- The socket adapter of a leg prosthesis rocks on this seat while it is being aligned, then is clamped to the pyramid above it.
- Datum: flat top of the knee's head, z = 0, on the pyramid's axis.
- Adapter: needs a spherical seat of 23 mm radius.
- Pyramid: hexagon 14.95 mm across flats below z = 6, round collar 18.9 mm above. An M10 bolt draws the collar down with about 15 kN.
- Head: 40 mm wide; two 4 mm dowels stand 4 mm proud at 12 mm either side of the axis.
- Loads: 4,480 N downward at the ultimate, plus the leg's twist, which must pass from pyramid to head.
- Sweat and rain; repeated realignment must not mark the seat.
- Quantity: 600 a year.

The seat is rubbed and clamped each time the leg is aligned, so the dome is stainless 420, turned, toughened and polished.

The 23 mm sphere runs out to a 39 mm base, which stays within the 40 mm head. A through hexagon, 15 mm across flats, takes the pyramid's twist. It is open at both ends, so it can be broached. At z = 6 it meets a 19 mm counterbore. The pyramid's collar bears on the ledge between them, so the bolt clamps the dome and pyramid to the head together.

An M4 set screw enters radially at z = 3 and presses on one flat of the hexagon, which takes up the 0.05 mm of play. Two blind holes, 4.1 mm across and 4.3 mm deep, pass the twist on to the dowels. They do not break through the polished surface. The underside is ground flat after toughening.

The part in FreeCAD (millimetres):

```python
"""Dome."""

import math
import FreeCAD as App
import Part
from FreeCAD import Vector

LEAD_IN = 0.3
DRILL_POINT = 118
DOME_R, DOME_BASE_D = 23, 39
COLLAR_D, COLLAR_Z = 19, 6
HEXAGON = 15
DOME_SCREW_D = 4
DOME_SCREW_Z = 3
DOWEL_AT = 12
DOWEL_HOLE = (4.1, 4.3)


def point_depth(d, inner_d=0):
    """Length of a drill's cone between two diameters."""
    return (d - inner_d) / 2 / math.tan(math.radians(DRILL_POINT / 2))


SIDES = (-1, 1)  # near and far
DOME_CENTRE_Z = -math.sqrt(DOME_R**2 - (DOME_BASE_D / 2) ** 2)


def drilled(start, way, d, depth):
    """The room that a drill leaves, with its point."""
    hole = Part.makeCylinder(d / 2, depth, start, way)
    point = Part.makeCone(d / 2, 0, point_depth(d), start + way * depth, way)
    return hole.fuse(point)


def key_socket(across_flats, rotation=0):
    corner_r = across_flats / 2 / math.cos(math.radians(30))
    angles = [math.radians(rotation + 60 * i) for i in range(6)]
    points = [Vector(corner_r * math.cos(a), corner_r * math.sin(a), 0) for a in angles]
    return Part.Face(Part.makePolygon(points + points[:1]))


# Spherical cap with its flat base at z = 0
base_angle = math.degrees(math.asin(-DOME_CENTRE_Z / DOME_R))
dome = Part.makeSphere(DOME_R, Vector(0, 0, DOME_CENTRE_Z), Vector(0, 0, 1), base_angle, 90, 360)

# Collar recess, hexagon and its lead-in
dome = dome.cut(Part.makeCylinder(COLLAR_D / 2, DOME_R, Vector(0, 0, COLLAR_Z)))
dome = dome.cut(key_socket(HEXAGON, 30).extrude(Vector(0, 0, COLLAR_Z)))
dome = dome.cut(Part.makeCone(HEXAGON / 2 - LEAD_IN, HEXAGON / 2 + LEAD_IN, 2 * LEAD_IN,
                              Vector(0, 0, COLLAR_Z - 2 * LEAD_IN)))

dome = dome.cut(Part.makeCylinder(DOME_SCREW_D / 2, DOME_BASE_D, Vector(0, 0, DOME_SCREW_Z), Vector(-1, 0, 0)))
for side in SIDES:
    dome = dome.cut(drilled(Vector(0, side * DOWEL_AT, 0), Vector(0, 0, 1), *DOWEL_HOLE))

result = dome.removeSplitter()
Part.show(result)
```
